Each corner of our quadcopter frame needs an arm that carries one motor. One part serves all four corners, two of them turned face down: 2,000 a year. It is the piece students break most, so it must be cheap.

Datum: motor axis, +x pointing away from the frame.

- Motor: 18 mm across, four M2 threads on a 12 mm circle at 45° to x. Its shaft end needs a 5 mm clear hole.
- Clamp: flat plates above and below, M3 screws at x = -50.5 and -69. Most of the screws are 10 mm long and end flush with a nut; plates and nut use 5 mm of that.
- Frame centre: (-74.1, 0.6). Neighbouring arms begin at planes through it, running at +43.5° and -46.5° to x.

Thrust is 5 N along the motor axis. A bad landing puts 78 N there. In a crash the arm should touch before the motor. Motor wires are taped along it and may chafe.

Wires that may chafe, a low price and the landing lead to glass-epoxy laminate (FR-4), which insulates. It is routed from sheet, 5 mm thick as the screws dictate.

The arm is 8.6 mm wide at the root and widens slightly towards the motor. At the outer screw hole, thrust gives 5 x 50.5 / 23 = 11 MPa. The landing gives 171 MPa. Phenolic laminate is cheaper and insulates too, but it breaks at about 100 to 175 MPa, so an arm of it would fail at roughly 46 to 80 N. FR-4 breaks at about 340 MPa, so the arm holds to about 340 x 23 / 50.5 = 155 N. It weighs 7.6 g, about 2 g more than in phenolic.

The root is a point with two flats, each 0.1 mm short of its plane, so neighbouring arms can support each other.

The pad has a 5.4 mm bore and four 2.2 mm holes. It is a disc of 19 mm about the motor axis, 0.5 mm past the motor all round, so on every side an edge-on knock meets the arm before the motor. Hollows in the pad's edge would save some laminate, but the motor would overhang them by up to 2.9 mm, and the fourth hole would break through. A long prong reaches 3.5 mm past the motor to take knocks. Chamfers of 0.5 mm on both faces spare the wires and suit either way up.

The model, in FreeCAD:

```python
"""Arm."""

import math
import FreeCAD as App
import Part
from FreeCAD import Vector

ARM_T = 5  # FR-4 sheet; phenolic laminate would break in a bad landing
ARM_CHAMFER = 0.5
M2_CLEAR, M3_CLEAR = 2.2, 3.2
ARM_ANGLE = 46.5  # between the arm and the frame's own x axis: a slightly stretched X
INNER_BOLT = (3.9, 3.3)  # from the frame centre, in the frame's own axes
BOLT_PITCH = 18.5  # inner to outer bolt, along the arm
ARM_LENGTH = 69  # inner bolt to motor axis
MOTOR_CIRCLE = 12  # 13xx to 15xx motor base, M2 on a 12 mm circle
MOTOR_SCREW_ANGLES = (45, -45, -135, 135)
MOTOR_BORE = 5.4  # clears the shaft end and its clip
ROOT_W, NECK_W = 8.6, 9.6
ROOT_GAP = 0.2  # between the flats of neighbouring arms, which meet when a crash takes up the play of the bolts
ROOT_TIP_R, ROOT_HEEL_R = 1.5, 2
PAD_R = 9.5  # 0.5 past the motor all round
NECK = [(-12.5, -NECK_W / 2, 6), (-12.5, NECK_W / 2, 6)]  # corners where the arm widens to the pad: x, y, radius
PRONG, PRONG_R = (6.4, 7.2), 2.9  # takes a crash before the motor does
PRONG_FEET = [(9, 4.3, 3), (3.2, 9.4, 3)]  # corners between the pad and the prong


def along_arm(distance):
    """The point of the arm's centre line at that distance from its inner bolt, in the frame's own axes."""
    a = math.radians(ARM_ANGLE)
    return INNER_BOLT[0] + distance * math.cos(a), INNER_BOLT[1] + distance * math.sin(a)


OUTER_BOLT, MOTOR = along_arm(BOLT_PITCH), along_arm(ARM_LENGTH)


def turned(vector, angle):
    """The vector turned about z by an angle in degrees."""
    return App.Rotation(Vector(0, 0, 1), angle).multVec(vector)


def on_arm(point):
    """Turns a point from the frame's own axes into the arm's: origin on the motor axis, +x away from the frame."""
    return turned(Vector(*point, 0) - Vector(*MOTOR, 0), -ARM_ANGLE)


def ear(before, centre, radius, after):
    """The corner between two others whose rounding has the given centre."""
    sides = []
    for corner, turn in ((before, -1), (after, 1)):
        start = Vector(corner[0], corner[1], 0)
        way = Vector(*centre, 0) - start
        sides.append((start, turned(way, turn * math.degrees(math.asin(radius / way.Length)))))
    (p, u), (q, v) = sides
    tip = p + u * ((q - p).cross(v).z / u.cross(v).z)
    return tip.x, tip.y, radius


def profile(corners):
    """A face through corners (x, y, radius)."""
    points = [Vector(x, y, 0) for x, y, _ in corners]
    arcs = []
    for i, (_, _, radius) in enumerate(corners):
        corner = points[i]
        back = (points[i - 1] - corner).normalize()
        ahead = (points[(i + 1) % len(points)] - corner).normalize()
        half = back.getAngle(ahead) / 2
        reach = radius / math.tan(half)
        middle = corner + (back + ahead).normalize() * (radius / math.sin(half) - radius)
        arcs.append((corner + back * reach, middle, corner + ahead * reach))
    edges = []
    for i, arc in enumerate(arcs):
        edges.append(Part.Arc(*arc).toShape())
        edges.append(Part.LineSegment(arc[2], arcs[(i + 1) % len(arcs)][0]).toShape())
    return Part.Face(Part.Wire(edges))


def rims(part):
    """The outline's edges on the top and bottom faces."""
    return [edge for edge in part.Edges if abs(edge.CenterOfMass.z - ARM_T / 2) > ARM_T / 4]


def hole(diameter, centre):
    """A cylinder through the sheet, to cut away."""
    return Part.makeCylinder(diameter / 2, ARM_T + 2, Vector(centre.x, centre.y, -1))


tip = on_arm((ROOT_GAP / 2, ROOT_GAP / 2))
slope = math.tan(math.radians(ARM_ANGLE))
root = [
    (tip.x + (ROOT_W / 2 - tip.y) * slope, ROOT_W / 2, ROOT_HEEL_R),
    (tip.x, tip.y, ROOT_TIP_R),
    (tip.x + (ROOT_W / 2 + tip.y) / slope, -ROOT_W / 2, ROOT_HEEL_R),
]
pad = [
    NECK[0], ear(NECK[0], (0, 0), PAD_R, PRONG_FEET[0]),
    PRONG_FEET[0], ear(PRONG_FEET[0], PRONG, PRONG_R, PRONG_FEET[1]), PRONG_FEET[1],
    ear(PRONG_FEET[1], (0, 0), PAD_R, NECK[1]), NECK[1],
]
arm = profile([*root, *pad]).extrude(Vector(0, 0, ARM_T))
arm = arm.makeChamfer(ARM_CHAMFER, rims(arm))
holes = [hole(MOTOR_BORE, Vector(0, 0, 0))]
holes += [hole(M2_CLEAR, turned(Vector(MOTOR_CIRCLE / 2, 0, 0), a)) for a in MOTOR_SCREW_ANGLES]
holes += [hole(M3_CLEAR, on_arm(bolt)) for bolt in (INNER_BOLT, OUTER_BOLT)]

result = arm.cut(holes)
Part.show(result)
```
